Design the housing that protects a circuit board inside a robot's base. The base is open below, so coolant gets in; the board's space must reach IP65.

All positions are from the board's centre.
- The board is 150 × 84 × 1.6 mm and stands on a flat 4 mm steel plate, which may be drilled and tapped. Its top is 6.8 mm above the housing's seat.
- The plate goes into the base with the housing on it, through an opening that leaves 166 mm of width and 59 mm above the centre. Below it, another connector on the plate leaves 59 mm.
- Six board plugs sit at x = -40, 0 and 40, y = ±33. Each leads to an M12 panel connector with a Ø16 collar inside and a nut 15 across flats outside.
- A data cable from (-67, 0) leaves by an M12 gland.
- Lead slack needs 30 mm above the board, connector backs another 5.
- Cable screens end on the housing.

Yearly need: 1,500.

Screens that end on the housing call for metal, and 1,500 deep boxes a year suit die casting in A380 better than milling from solid. Pins in the die form all the holes.

The mouth is 154 × 88 mm, 2 mm clear of the board's sides. Walls are 2.5 mm with 1.5° draft. The inside is 47.5 mm deep, which leaves 40.7 above the board for the 35 that slack and connectors need.

The opening's width leaves little room at the ends, so the flange is 162 × 114 mm: it stands out only 1.5 mm at the short sides and 10.5 at the long ones. The four M4 screws therefore sit on the long sides, at (±55, ±52). The flange is 3.2 mm thick and takes a flat gasket.

The six connector holes lie at x = -40, 0 and 40, y = ±30, almost over their own plugs, so leads do not cross. At ±30 their nuts still sit on the flat part of the roof.

The part in build123d (millimetres):

```python
"""Board cover."""

from collections import namedtuple
from build123d import *

DRAFT = 1.5
Thread = namedtuple("Thread", "pitch clear head key")
METRIC = {3: Thread(0.5, 3.4, 5.5, 2.5), 4: Thread(0.7, 4.5, 7, 3), 5: Thread(0.8, 5.5, 8.5, 4), 6: Thread(1, 6.6, 10, 5),
          8: Thread(1.25, 9, 13, 6), 10: Thread(1.5, 11, 16, 8), 12: Thread(1.75, 13.5, 18, 10), 20: Thread(2.5, 22, 30, 17)}
HOOD, HOOD_WALL, HOOD_FLANGE = (154, 88, 50), 2.5, (162, 114, 3.2)  # the board's cover: its mouth, and a depth that takes the leads' loops
HOOD_SCREWS = [(x, y) for x in (-55, 55) for y in (-52, 52)]
BULKHEADS = [(x, y) for y in (30, -30) for x in (-40, 0, 40)]
GLAND_AT = (-64, 0)
GLAND_D = 12


def outline(points):
    """A closed sketch through (u, v) or (u, v, corner radius)."""
    with BuildSketch() as sketch:
        with BuildLine():
            Polyline(*[p[:2] for p in points], close=True)
        make_face()
        for u, v, radius in (p for p in points if len(p) == 3):
            fillet(sketch.vertices().sort_by_distance((u, v, 0))[0], radius)
    return sketch.sketch if sketch.face().normal_at().Z > 0 else Sketch([-sketch.face()])


def drafted(points, face, front, back=0, angle=DRAFT, edge=0):
    """A cast block: the outline lies in the parting and narrows toward both ends, whose edges may be rounded."""
    with BuildPart() as block:
        for depth, way in ((front, 1), (back, -1)):
            if depth:
                sketch = face * outline(points)
                extrude(sketch if way > 0 else Sketch([-sketch.face()]), amount=depth, taper=angle)
                if edge and depth > 1.5 * edge:
                    fillet(block.faces().sort_by(Axis(face.origin, face.z_dir * way))[-1].edges(), edge)
    return block.part


def box(u0, u1, v0, v1, radius=0):
    return [(u, v, radius) if radius else (u, v) for u, v in ((u0, v0), (u1, v0), (u1, v1), (u0, v1))]


def hood_mouth(out):
    return box(-HOOD[0] / 2 - out, HOOD[0] / 2 + out, -HOOD[1] / 2 - out, HOOD[1] / 2 + out, 5 + out)


def hood_flange():
    with BuildSketch() as flange:
        RectangleRounded(*HOOD_FLANGE[:2], 12)
        with Locations(*HOOD_SCREWS):
            Circle(METRIC[4].clear / 2, mode=Mode.SUBTRACT)
    return flange.sketch


def hood_hollow():
    return drafted(hood_mouth(0), Plane.XY, HOOD[2] - HOOD_WALL, edge=2)


with BuildPart() as cover:
    extrude(hood_flange(), amount=HOOD_FLANGE[2])
    add(drafted(hood_mouth(HOOD_WALL), Plane.XY, HOOD[2], edge=2 + HOOD_WALL))
    fillet(cover.edges(Select.NEW), 1)
    add(hood_hollow(), mode=Mode.SUBTRACT)
    with Locations(*BULKHEADS, GLAND_AT):
        Cylinder(GLAND_D / 2 + 0.15, 3 * HOOD[2], mode=Mode.SUBTRACT)

result = cover.part
```
